On the fastest intermediate shaft of a mini servo, this pinion drives the next gear and carries a wheel. Datum: its foot, which stands on a fixed socket.

It turns on a fixed 1.5 mm steel pin at up to 3,890 rpm. It drives a 45-tooth wheel of module 0.25, 20°, at 4.5:1. That wheel is 7.0 mm away, with an 11.75 mm tip diameter and teeth from 1.0 to 2.5 above the datum. Another gear on the same pin rests on the pinion's top at 2.7.

A plastic wheel grips the lowest 0.8 mm and brings in 13 mN·m at stall, in both directions. It must not turn or slide on the pinion. Grease is present. Quantity: 50,000 a year.

Ten teeth follow from 4.5:1 against 45. Shifted outward by 0.6 module to avoid undercut, they have a tip diameter of 3.25 mm.

Round the pin only 0.3 mm of wall remains under the tooth roots. That is thin for a filled plastic turning at 3,890 rpm, so I choose brass, which also runs well on a steel pin. Drawn pinion wire is grooved, drilled, reamed and parted. The bore is 1.52 mm, 0.02 mm free on the pin.

The teeth run the full 2.7 mm, so the plastic wheel is keyed by the same teeth that drive the next gear. A groove 0.5 mm wide, starting 0.2 mm above the foot, locks the wheel along the axis. It is cut to 2.5 mm across, which is above the tooth roots, so the thin wall stays whole.

The part in build123d (millimetres):

```python
"""First pinion. The wheel's hub fills the groove in its teeth, and so can't slide either way."""

import math
from collections import namedtuple
from build123d import *

Mesh = namedtuple("Mesh", "module pinion wheel centres shift pinion_d wheel_d backlash z0 z1")  # the pinion's shift; tip diameters; the wheel's faces
SECOND = Mesh(0.25, 10, 45, 7.0, 0.6, 3.25, 11.75, 0.025, 17.0, 18.5)
THIRD = Mesh(0.4, 9, 26, SECOND.centres, 0.12, 4.6, 10.8, 0.02, 22.75, 25.5)
LAST = Mesh(0.5, 11, 23, 8.8, 0.6, 7.0, 12.45, 0.025, 18.7, 22.55)
PRESSURE_ANGLE, ROOT_CLEARANCE = 20, 0.2  # the clearance in modules
OUTPUT_X = 6.0
CENTRE_X = OUTPUT_X - LAST.centres
Pin = namedtuple("Pin", "x d length foot seat socket_d gear_top")
CENTRE_PIN = Pin(CENTRE_X, 1.5, 13.5, 14.35, 16.0, 3.2, THIRD.z1)
PIN_PLAY = 0.02
GROOVE_D, GROOVE_W, GROOVE_Z = 2.5, 0.5, 0.2  # round the first pinion, above its foot
PINION_LEAD = 0.1
LEAD_IN = 0.3


def level(z):
    return Plane.XY.offset(z)


def turned(outline):
    """A solid of revolution about z from (radius, z) corners."""
    with BuildPart() as solid:
        with BuildSketch(Plane.XZ):
            Polygon(*outline, align=None)
        revolve(axis=Axis.Z)
    return solid.part


def bore(d, mouth, floor, lead=LEAD_IN):
    """The room of a hole from its mouth to its floor, with a lead-in."""
    way = math.copysign(lead, floor - mouth)
    return turned([(0, mouth), (d / 2 + lead, mouth), (d / 2, mouth + way), (d / 2, floor), (0, floor)])


def polar(r, angle):
    return r * math.cos(angle), r * math.sin(angle)


def involute(angle):
    return math.tan(angle) - angle


def teeth(mesh, count, shift, tip_d, mate_d, first):
    """An involute gear outline whose roots are single arcs, tangent to both flanks; its first tooth points at this angle."""
    alpha, pitch, tip = math.radians(PRESSURE_ANGLE), 2 * math.pi / count, tip_d / 2
    base, mate_base = (mesh.module * z / 2 * math.cos(alpha) for z in (count, mesh.pinion + mesh.wheel - count))

    def lean(radius):
        return math.acos(min(base / radius, 1))

    def half(radius):
        thick = math.pi / 2 + 2 * shift * math.tan(alpha) - mesh.backlash / mesh.module / 2
        return thick / count + involute(alpha) - involute(lean(radius))

    def root(radius):
        gap = pitch / 2 - half(radius)
        return radius * (math.cos(gap) - math.sin(gap) * (1 - math.sin(gap + lean(radius))) / math.cos(gap + lean(radius)))

    # The flank ends at the mate's deepest contact with the centres at their closest, or lower if the mate's tip needs the room
    action = math.sqrt((mesh.centres - PIN_PLAY) ** 2 - (base + mate_base) ** 2)
    foot = math.hypot(base, max(action - math.sqrt(mate_d**2 / 4 - mate_base**2), 0))
    while root(foot) > mesh.centres - mate_d / 2 - ROOT_CLEARANCE * mesh.module:
        foot -= mesh.module / 100
    flank = [foot + (tip - foot) * k / 7 for k in range(8)]
    with BuildLine() as tooth:
        for side in (-1, 1):
            Spline(*[polar(q, side * half(q)) for q in flank], tangents=[polar(1, side * (half(q) - lean(q))) for q in (foot, tip)])
        Line(polar(tip, -half(tip)), polar(tip, half(tip)))
        ThreePointArc(polar(foot, half(foot)), polar(root(foot), pitch / 2), polar(foot, pitch - half(foot)))
    with BuildSketch() as outline:
        make_face([edge.rotate(Axis.Z, first + 360 * k / count) for k in range(count) for edge in tooth.edges()])
    return outline.sketch


def pinion_teeth(mesh, toward):
    """A tooth points toward the mate."""
    return teeth(mesh, mesh.pinion, mesh.shift, mesh.pinion_d, mesh.wheel_d, toward)


length = LAST.z0 - CENTRE_PIN.seat
with BuildPart() as pinion:
    extrude(pinion_teeth(SECOND, 180), amount=length)
    with BuildSketch(level(GROOVE_Z)):
        Circle(SECOND.pinion_d)
        Circle(GROOVE_D / 2, mode=Mode.SUBTRACT)
    extrude(amount=GROOVE_W, mode=Mode.SUBTRACT)
    add(bore(CENTRE_PIN.d + PIN_PLAY, 0, length, PINION_LEAD), mode=Mode.SUBTRACT)

result = pinion.part
```
